- The bone of a robot's forearm: it joins the elbow bracket to the servo that twists the wrist, and houses that servo.
- Datum: the elbow bracket's flat face; distances run toward the hand.
- Bracket: three M4 threads on a 58 mm circle. The screws come from the hand's side and have 7.6 mm heads.
- Servo: 44 mm across and 44 mm long, with its mounting face at 82 mm, looking toward the hand. It has a 28 mm pilot 2 mm high and four M3 threads on a 37 mm circle. It goes in from the elbow end.
- A cover surrounds the arm and closes round this part at the hand's end, where it can be opened to 54 mm at most. At the elbow it leaves 80 mm.
- Bending at the bracket: 6 N m steady, at most 54 N m at the elbow drive's peak.
- Splashes are possible. Make 40 a year.

A round servo inside a round arm suggests a tube, and a turned one keeps the wrist's axis square to the bracket. I turn it from 6061 bar and bore it from the flange end.

The bore is 46 mm, 1 mm clear of the servo all round. The outside is 50 mm, so the bracket screws' heads pass it by 0.2 mm. That leaves a 2 mm wall. Even at 54 N m the stress is only 54,000 / 3,480 = 16 MPa, so strength does not set the wall.

At the elbow a flange, 66 mm across and 5 mm thick, takes the three screws. At the other end a 4 mm wall is left standing. The servo's face bears on its inside, the pilot centres in a 28.1 mm hole, and four screws come in from the hand's side. The whole tube is 86 mm long.

CAD program (build123d, mm):

```python
"""Forearm tube. The origin is on the elbow's axis and z points away from the hand: the elbow bracket's flat face is at z = -88."""

import math
from build123d import *

FOREARM = 220
CLEAR = {2: 2.4, 2.5: 2.9, 3: 3.4, 4: 4.5, 5: 5.5}
SLIP = 0.05
FOREARM_FOOT_Z = -88
FOREARM_FLANGE = (66, 5)
FOREARM_PCD = 58
FOREARM_TUBE = (50, 46)
SERVO_PCD = 37
SERVO_PILOT = 28
SERVO_OUT = 8
WRIST_T = 4
WRIST_RISE = 42
Z = Vector(0, 0, 1)
FAR = 500


def polar(r, angle):
    return r * math.cos(math.radians(angle)), r * math.sin(math.radians(angle))


def circle_of(diameter, count, start=0):
    return [polar(diameter / 2, start + k * 360 / count) for k in range(count)]


def rod(at, way, d, length):
    return Solid.make_cylinder(d / 2, length, Plane(at, z_dir=way))


def turned(points):
    """A solid of revolution about z from (radius, z) corners."""
    return Solid.revolve(Face(Wire.make_polygon([(r, 0, z) for r, z in points])), 360, Axis.Z)


def lifted(spots, z):
    return [(x, y, z) for x, y in spots]


def drill(spots, d, depth=FAR, way=-Z):
    """Holes in the piece that is being built. A hole at a thread's major diameter is tapped."""
    add([rod(p, way, d, depth) for p in spots], mode=Mode.SUBTRACT)


SERVO_SCREWS = circle_of(SERVO_PCD, 4, 45)
FOREARM_BOLTS = circle_of(FOREARM_PCD, 3, 60)
FOREARM_SERVO_Z = WRIST_RISE + SERVO_OUT - FOREARM

(flange, t), (outside, bore), end = FOREARM_FLANGE, FOREARM_TUBE, FOREARM_SERVO_Z - WRIST_T
with BuildPart() as tube:
    add(turned([(bore / 2 + 0.5, FOREARM_FOOT_Z), (flange / 2, FOREARM_FOOT_Z), (flange / 2, FOREARM_FOOT_Z - t), (outside / 2, FOREARM_FOOT_Z - t), (outside / 2, end + 1),
                (outside / 2 - 1, end), (SERVO_PILOT / 2 + SLIP, end), (SERVO_PILOT / 2 + SLIP, FOREARM_SERVO_Z), (bore / 2, FOREARM_SERVO_Z), (bore / 2, FOREARM_FOOT_Z - 0.5)]))
    drill(lifted(FOREARM_BOLTS, FOREARM_FOOT_Z), CLEAR[4], t)
    drill(lifted(SERVO_SCREWS, FOREARM_SERVO_Z), CLEAR[3])

result = tube.part
```
